- Carries liquid at 3 bar from a sprayer's valve to its turning cap, and holds the valve's seat.
- Datum: the head's front face, on the nozzle axis.
- Behind it: a 13.3 mm bore to 9.1 mm deep, a 12.4 mm bore from 10.3 to 12.8 mm for a 10 x 1.5 O-ring, then 10.3 mm, narrowing to 10 mm at 26 mm deep. Two fixed prongs, 8.8 mm apart and 2 mm thick, end 9.1 mm deep and must lock it against 53 N.
- The valve stem's 9.2 mm flange stops 13.5 mm deep. Its cone, 6.3 mm at the flange and 30 degrees to the axis, shuts on a 5 x 1.5 O-ring.
- In front: the cap's 13.4 mm sleeve, thread 15.7 mm over crests, pitch 2.5 mm, reaches back to 5.3 mm. Its bore seals at 9.6 mm on a 7 x 1.5 O-ring; its flat orifice floor stops at 49.5 mm.
- Cap home gives mist; two turns out, a jet.
- 200,000 a year; mild chemicals.

Three O-rings bear on this part, so I mould it in PP along its axis, and no seam crosses a ring's seat.

The shank has two flats, 8.6 mm apart, for the prongs. Its rear holds the valve's ring in a recess 7.9 mm across and 1.6 mm deep, with a 20 degree lead-in, because a free ring is slightly wider.

Liquid runs up a bore that narrows to 4 mm and leaves by a 2.6 mm cross hole, 41.1 mm forward, into the gap inside the cap. At the tip's end face two grooves, 0.9 mm wide, enter a 2.4 mm swirl chamber off centre. With the cap home they are the only way out, and spin the liquid to mist.

The cap's ring lies against a shoulder at 30.5 mm, behind a 0.15 mm bead, well back from the cross hole. Next to the head, a collar carries two thread lugs of 120 degrees. Openings behind them let straight tool blades form their backs.

The part in FreeCAD (millimetres):

```python
"""Nozzle body."""

import FreeCAD as App
import Part
from FreeCAD import Vector
from math import radians, sin, tan

DRAFT = 1
SLOPE = tan(radians(DRAFT))
NOZZLE_X = -52
BOSS_D = 20
KEY_X = -43.9
KEY_T = 2
CORD = 1.5
STATIC_GAP = 1.2
LEAD_L = 1.2
SEAT_BORE = 5.6
SEAT_RING = 5
SEAT_RECESS = 1.6
SEAT_LEAD_L, SEAT_LEAD_ANGLE, SEAT_EDGE_R = 0.6, 20, 0.2  # the recess's rounded lead-in ends short of the band where the ring seals
COLLAR_L, COLLAR_PADS, COLLAR_PAD_Z = 17, 6, 3.5
SHANK_D, SHANK_L, SHANK_FLAT, SHANK_END_D = 13.2, 13.5, 4.3, 10
NUT_R, NUT_FLOOR, CROSS_Z, CROSS_D = 8.1, 3, 41.1, 2.6
CAP_PITCH, CAP_LUG_Z, CAP_LUG_ARC = 2.5, 13.5, 120  # the cap's thread is moulded outside its sleeve, and runs in two lugs of the collar
SLEEVE_R = 6.7
CAP_LUG = [(8.6, 0), (6.9, 0.6), (6.9, 1.6), (8.6, 2.2)]
CAP_LUG_LEAN = 3.5  # degrees that a lug's crest rises from end to end
TIP_LAND_R = 4.5
TIP_BORE = 4
TIP_D = 4.8
TIP_Z = 49.5
TIP_SEAT_D, TIP_SEAT_Z, TIP_BEAD = 7.1, 30.5, 0.15  # the cap's ring is stretched over a bead onto a seamless seat, well behind the cross hole
SWIRL_D = 2.4
SWIRL_W = 0.9
KEY_L = KEY_X + KEY_T / 2 - NOZZLE_X
SHANK_GLAND = KEY_L + LEAD_L + 0.2

ORIGIN, X, Y, Z = Vector(0, 0, 0), Vector(1, 0, 0), Vector(0, 1, 0), Vector(0, 0, 1)


def turned(*corners, arc=360):
    """A half section of (radius, height) or (radius, height, fillet) corners, revolved about Z."""
    points = [Vector(r, 0, z) for r, z, *_ in corners]
    edges = []
    here = points[-1]
    for before, point, after, corner in zip(points[-1:] + points, points, points[1:] + points[:1], corners):
        if len(corner) == 3:
            radius = corner[2]
            back, ahead = (before - point).normalize(), (after - point).normalize()
            half = back.getAngle(ahead) / 2
            start, end = point + back * (radius / tan(half)), point + ahead * (radius / tan(half))
            middle = point + (back + ahead).normalize() * (radius / sin(half) - radius)
            edges += [Part.LineSegment(here, start), Part.Arc(start, middle, end)]
            here = end
        else:
            edges.append(Part.LineSegment(here, point))
            here = point
    section = Part.Face(Part.Wire([edge.toShape() for edge in edges]))
    return section.revolve(ORIGIN, Z, arc)


def slab(normal, *corners, width=300):
    """An outline on a plane, extruded evenly to both sides."""
    outline = Part.Face(Part.makePolygon([*corners, corners[0]]))
    return outline.translated(normal * (-width / 2)).extrude(normal * width)


def thread(section, pitch, z, start, end, ramps, point=0.2):
    """A helix between two angles, z high at +X. Over the ramps its ends thin to a point, which parts from what it meets."""
    root, middle = section[0][0], (section[1][1] + section[2][1]) / 2

    def profile(angle):
        full = min(1, (angle - start) / ramps[0], (end - angle) / ramps[1])
        corners = [Vector(root + (r - root) * (0.75 + 0.25 * full), 0, middle + (h - middle) * (point + (1 - point) * full)) for r, h in section]
        wire = Part.makePolygon([*corners, corners[0]])
        wire.Placement = App.Placement(Vector(0, 0, z + pitch * angle / 360), App.Rotation(Z, angle))
        return wire

    joints = [start, start + ramps[0], end - ramps[1], end]
    steps = [max(4, int(b - a) // 10) for a, b in zip(joints, joints[1:])]
    return [Part.makeLoft([profile(a + (b - a) * k / n) for k in range(n + 1)], True) for a, b, n in zip(joints, joints[1:], steps)]


def cap_lug_windows():
    """The openings in the collar's floor behind its two lugs; each ends along its lug's crest."""
    shapes = []
    for angle in (-90, 90):
        z = CAP_LUG_Z + CAP_PITCH * angle / 360 + (CAP_LUG[1][1] + CAP_LUG[2][1]) / 2
        section = (SLEEVE_R, 0), (NUT_R + 0.35, 0), (NUT_R + 0.15, z + 0.5), (SLEEVE_R + 0.15, z + 0.5)
        window = turned(*section, arc=CAP_LUG_ARC + 4).rotated(ORIGIN, Z, -CAP_LUG_ARC / 2 - 2)
        below = Part.makeBox(40, 40, 40, Vector(-20, -20, -40)).rotated(ORIGIN, X, CAP_LUG_LEAN).translated(Vector(0, 0, z))
        shapes.append(window.common(below).rotated(ORIGIN, Z, angle))
    return shapes


r, shank, end, root, recess = BOSS_D / 2, SHANK_D / 2, SHANK_END_D / 2, TIP_SEAT_D / 2, SEAT_RING / 2 + CORD - 0.05
land, neck, tip, bore, bead = TIP_LAND_R, root - 0.25, TIP_D / 2, SEAT_BORE / 2, TIP_SEAT_Z + CORD
lead_in = (recess, SEAT_LEAD_L - SHANK_L, SEAT_EDGE_R), (recess + SEAT_LEAD_L * tan(radians(SEAT_LEAD_ANGLE)), -SHANK_L, SEAT_EDGE_R)
body = turned(
    (0, CROSS_Z + 1.5), (TIP_BORE / 2, CROSS_Z + 1.5), (bore, SEAT_RECESS - SHANK_L), (recess, SEAT_RECESS - SHANK_L), *lead_in, (end - 0.2, -SHANK_L),
    (end - 0.03, 0.5 - SHANK_L), (end, -SHANK_GLAND), (end + STATIC_GAP - 0.13, -SHANK_GLAND), (end + STATIC_GAP - 0.1, -KEY_L), (shank - 0.1, KEY_T - KEY_L), (shank, 0.2),
    (r - 0.1, 0.2), (r, COLLAR_PAD_Z), (r - 0.2, COLLAR_L - 2), (r - 0.7, COLLAR_L), (NUT_R + 0.15, COLLAR_L), (NUT_R, NUT_FLOOR), (land + 0.35, NUT_FLOOR, 0.5),
    (land, TIP_SEAT_Z), (root + CORD * SLOPE, TIP_SEAT_Z), (root, bead), (root + TIP_BEAD, bead + 0.2), (root + TIP_BEAD, bead + 0.5), (root, bead + 1.2),
    (neck, CROSS_Z + 2.4), (tip + 0.1, CROSS_Z + 3.2), (tip, TIP_Z), (0, TIP_Z),
)
for side in (-1, 1):  # flats for the two fixed prongs
    body = body.cut(slab(Y, *(Vector(side * x, 0, z - KEY_L) for x, z in [(SHANK_FLAT, 0), (r, 0), (r, KEY_T + 0.3), (SHANK_FLAT, KEY_T + 0.15)])))
for window in cap_lug_windows():
    body = body.cut(window)
lugs = [part for a in (-90, 90) for part in thread(CAP_LUG, CAP_PITCH, CAP_LUG_Z, a - CAP_LUG_ARC / 2, a + CAP_LUG_ARC / 2, (15, 15))]
body = body.fuse(lugs)

# grip pads
pads = turned((r - 1, COLLAR_PAD_Z), (r + 0.7, COLLAR_PAD_Z), (r + 0.45, COLLAR_L - 4), (r - 0.5, COLLAR_L - 1.5), (r - 1, COLLAR_L - 1.5))
gap = slab(X, Vector(0, 1.1, 0), Vector(0, 1.5, COLLAR_L), Vector(0, -1.5, COLLAR_L), Vector(0, -1.1, 0))
for k in range(COLLAR_PADS // 2):
    pads = pads.cut(gap.rotated(ORIGIN, Z, 360 * k / COLLAR_PADS))
body = body.fuse(pads.rotated(ORIGIN, Z, 180 / COLLAR_PADS))

body = body.cut(Part.makeCylinder(CROSS_D / 2, SHANK_D, Vector(-SHANK_D / 2, 0, CROSS_Z), X))

# two tangential grooves spin the liquid in the swirl chamber
chamber = Part.makeCylinder(SWIRL_D / 2, 1, Vector(0, 0, TIP_Z - 1))
groove = Part.makeBox(SWIRL_W, 2 * tip, 1, Vector(SWIRL_D / 2 - SWIRL_W - 0.05, 0, TIP_Z - 1))
swirl = chamber.fuse([groove, groove.rotated(ORIGIN, Z, 180)]).removeSplitter()
body = body.cut(swirl)

result = body.removeSplitter()
Part.show(result)
```
